This is the chassis of the truck under a 150 kg circuit breaker, 1,500 a year: it carries four wheels on M10 axle studs at x ±305, y 53 and 366, z 21, with 370 N on each tread 14 further out, and four posts under the breaker's frame at x ±273, y 80.5 and 339, bolted from below (x from the middle, y back from the front cover, z up from the rails). A racking nut, 26 in diameter with a 58 x 28 flange, pushes back on it at x 0, y 32, z 23 with up to 4.6 kN, and a 40 x 10 guide bar slides through beside it at x -83, z 23. A 24 x 8 earthing bar passes the right side at y 110, z 29.5, a 60 wide copper strip runs underneath at x 150 and rises level with the floor behind y 324, the frame's underside is at z 47, and a crossbeam in front reaches back to y 31. From the crossbeam a 40 x 5 earthing gate slides through the front wall at x 233.5, z 36.5. Two M6 screws at x ±22 hold the nut, and four M4 screws at y 110, 175, 240 and 305 hold the strip. On the floor sit two limit switches, with M4 screws at x -119 and -47, y 111 and 139, and two earthing links, with M5 screws at x -245, -55, 200 and 245, y 349.

Wheels, posts and racking nut need a floor with upright sides, so I fold a pan from one sheet of 3 mm DC01. It measures 610 x 356 x 40 and is laser-cut with its openings. It is zinc-plated once the posts are welded in.

- **Sides:** each wheel twists its side wall with 370 N x 14 mm = 5 N m. Lips 18 wide along the top stiffen the walls, and end 3 below the frame.
- **Front wall:** the nut's flange lies flat against it, so racking in pushes on sheet and not on screws. The nut's underside is only 3 above the floor, so its opening runs down through the bend.
- **Guide bar:** its opening of 41 x 10.6 leaves 0.5 at each side and 0.3 above and below.
- **Floor:** four holes of 18 under the posts let the bolts in from below. A window lets the copper strip's end rise level with the floor.

Slotted bridges in the floor hold cable ties, and each side has three more 5.5 holes.

The part in CadQuery (millimetres):

```python
"""Tray."""

import cadquery as cq

SIDES = (-1, 1)
CLEAR = {3: 3.4, 4: 4.5, 5: 5.5, 6: 6.6, 8: 9, 10: 11, 12: 13.5, 16: 17.5}  # screw holes, ISO 273
SIDE_PLAY = 0.5
FRAME_REAR = 388
BOND_BAR = (256, 343)
BOND_FEET = [(x, BOND_BAR[1] + 6) for x in (-245, -55, 200, 245)]
REAR_FOOT_Y = 260
COVER_T = 1.5
TRAY_HALF, TRAY_T, TRAY_FRONT, TRAY_BOTTOM, TRAY_TOP = 305, 3, 32, 4, 44
TRAY_FLOOR = TRAY_BOTTOM + TRAY_T
TRAY_LIP, TRAY_HOLES = 18, [(86 + 32 * k, 19) for k in range(3)]
WHEEL_Y = (53, 366)
WHEEL_FLANGE = 42
WHEEL_Z = WHEEL_FLANGE / 2
AXLE_THREAD = 10
POST_X = 273
POST_INSET = 79
POST_BORE = 18
POSTS = [(s * POST_X, y + POST_INSET) for s in SIDES for y in (COVER_T, REAR_FOOT_Y)]
BEAM_H = 38
BEAM_T = 3
BEAM_Z = 23
NUT_D = 26
NUT_SCREW_X = 22
GUIDE_X = -83
GUIDE_T = 10
GUIDE_W = 40
GUIDE_PLAY = (1, 0.6)
NOTCH = 3
SWITCH_W = 22
SWITCH_OUT = 8
SWITCH_HOLES = 28
POSITION_Y = 125
POSITION_X = [GUIDE_X - GUIDE_W / 2 + NOTCH - SWITCH_OUT, GUIDE_X + GUIDE_W / 2 - NOTCH + SWITCH_OUT]
POSITION_SCREWS = [(x + s * SWITCH_W / 2, POSITION_Y + end * SWITCH_HOLES / 2) for s, x in zip(SIDES, POSITION_X) for end in SIDES]
EARTH_STRIP_X = 150
EARTH_STRIP_Y = (110, 175, 240, 305)
STRIP_W = 60
STRIP_ENDS = (95, 372)
STRIP_KNEE = 324
STRIP_GAP = 1
BAR_PIN = (260, 110)
BAR_PIN_D = 12
BAR_Z = 25.5
BAR_W = 24
BAR_T = 8
BAR_PLAY = 0.3
GATE_W, GATE_T, GATE_PLAY = 40, 5, 3
GATE_Z = BEAM_Z + BEAM_H / 2 - BEAM_T - GATE_T
GATE_X = BAR_PIN[0] - (BAR_PIN_D + GATE_W) / 2 - SIDE_PLAY
TIE_BRIDGE = 10
TIE_SLOT = (10, 4)
TRAY_TIES = [(GUIDE_X + s * (GUIDE_W / 2 + 6), 62) for s in SIDES]

lip, bend, room = TRAY_HALF - TRAY_LIP, 2 * TRAY_T, TRAY_HALF - TRAY_T - 1
wall_half = lip - bend
depth, height = FRAME_REAR - TRAY_FRONT, TRAY_TOP - TRAY_BOTTOM
middle = (0, (TRAY_FRONT + FRAME_REAR) / 2, (TRAY_BOTTOM + TRAY_TOP) / 2)
underside = cq.Workplane("XY", origin=(0, 0, TRAY_BOTTOM))

# floor, side walls and lips
tray = (
    cq.Workplane("XY")
    .box(2 * TRAY_HALF, depth, height)
    .edges("|Y")
    .fillet(bend)
    .cut(
        cq.Workplane("XY")
        .box(2 * (TRAY_HALF - TRAY_T), depth, height - 2 * TRAY_T)
        .edges("|Y")
        .fillet(TRAY_T)
    )
    .cut(cq.Workplane("XY").box(2 * lip, depth, height / 2, centered=(True, True, False)))
    .translate(middle)
)

# bend reliefs
tray = (
    tray.copyWorkplane(underside)
    .pushPoints([(0, TRAY_FRONT), (0, FRAME_REAR)])
    .rect(2 * (wall_half + TRAY_T), 16)
    .cutBlind(TRAY_T)
)

# front and rear walls
walls = (
    cq.Workplane("XY")
    .box(2 * wall_half, depth, height)
    .edges("|X and <Z")
    .fillet(bend)
    .cut(
        cq.Workplane("XY")
        .box(2 * wall_half, depth - 2 * TRAY_T, height - TRAY_T)
        .edges("|X and <Z")
        .fillet(TRAY_T)
        .translate((0, 0, TRAY_T / 2))
    )
    .translate(middle)
)
tray = tray.union(walls)

# ears shut the corners
for y in (TRAY_FRONT, FRAME_REAR - TRAY_T):
    ear = cq.Workplane("XY").box(2 * room, TRAY_T, TRAY_TOP - TRAY_FLOOR - 2 * bend)
    tray = tray.union(ear.translate((0, y + TRAY_T / 2, (TRAY_FLOOR + TRAY_TOP) / 2)))

# side walls: axles, screws and the sliding bar
tray = (
    tray.copyWorkplane(cq.Workplane("YZ", origin=(-TRAY_HALF, 0, 0)))
    .pushPoints([(y, WHEEL_Z) for y in WHEEL_Y])
    .circle((AXLE_THREAD + 0.2) / 2)
    .cutBlind(2 * TRAY_HALF)
    .pushPoints(TRAY_HOLES)
    .circle(CLEAR[5] / 2)
    .cutBlind(2 * TRAY_HALF)
    .copyWorkplane(cq.Workplane("YZ"))
    .moveTo(BAR_PIN[1], BAR_Z + BAR_T / 2)
    .rect(BAR_W + BAR_PLAY, BAR_T + BAR_PLAY)
    .cutBlind(TRAY_HALF)
)

# front wall
tray = (
    tray.copyWorkplane(cq.Workplane("XZ", origin=(0, TRAY_FRONT, 0)))
    .moveTo(0, BEAM_Z / 2)
    .slot2D(BEAM_Z + NUT_D + 1, NUT_D + 1, 90)  # for the racking nut, right through the bend
    .cutBlind(-2 * bend)
    .pushPoints([(s * NUT_SCREW_X, BEAM_Z) for s in SIDES])
    .circle(CLEAR[6] / 2)
    .cutBlind(-2 * bend)
    .moveTo(GUIDE_X, BEAM_Z)
    .rect(GUIDE_W + GUIDE_PLAY[0], GUIDE_T + GUIDE_PLAY[1])
    .cutBlind(-2 * bend)
    .moveTo(GATE_X, GATE_Z + GATE_T)
    .rect(GATE_W + GATE_PLAY, 2 * GATE_T + GATE_PLAY)
    .cutBlind(-2 * bend)
)

# floor
for diameter, centres in (
    (POST_BORE, POSTS),
    (CLEAR[4], [(EARTH_STRIP_X, y) for y in EARTH_STRIP_Y]),
    (4, POSITION_SCREWS),
    (5, BOND_FEET),
):  # the last are M4 and M5
    tray = tray.copyWorkplane(underside).pushPoints(centres).circle(diameter / 2).cutBlind(TRAY_T)

# bridges for cable ties
for x, y in TRAY_TIES:
    for s in SIDES:
        slot = cq.Workplane("XY").box(*TIE_SLOT, TRAY_T, centered=(True, True, False)).edges("|Z").fillet(1)
        tray = tray.cut(slot.translate((x, y + s * (TIE_BRIDGE + TIE_SLOT[1]) / 2, TRAY_BOTTOM)))

# for the earth strip's tail
window_front, window_rear = STRIP_KNEE - 2 * STRIP_GAP, STRIP_ENDS[1] + STRIP_GAP
window = (
    cq.Workplane("XY")
    .box(STRIP_W + 2 * STRIP_GAP, window_rear - window_front, TRAY_T, centered=(True, False, False))
    .edges("|Z")
    .fillet(STRIP_GAP)
    .translate((EARTH_STRIP_X, window_front, TRAY_BOTTOM))
)
tray = tray.cut(window)

result = tray
```
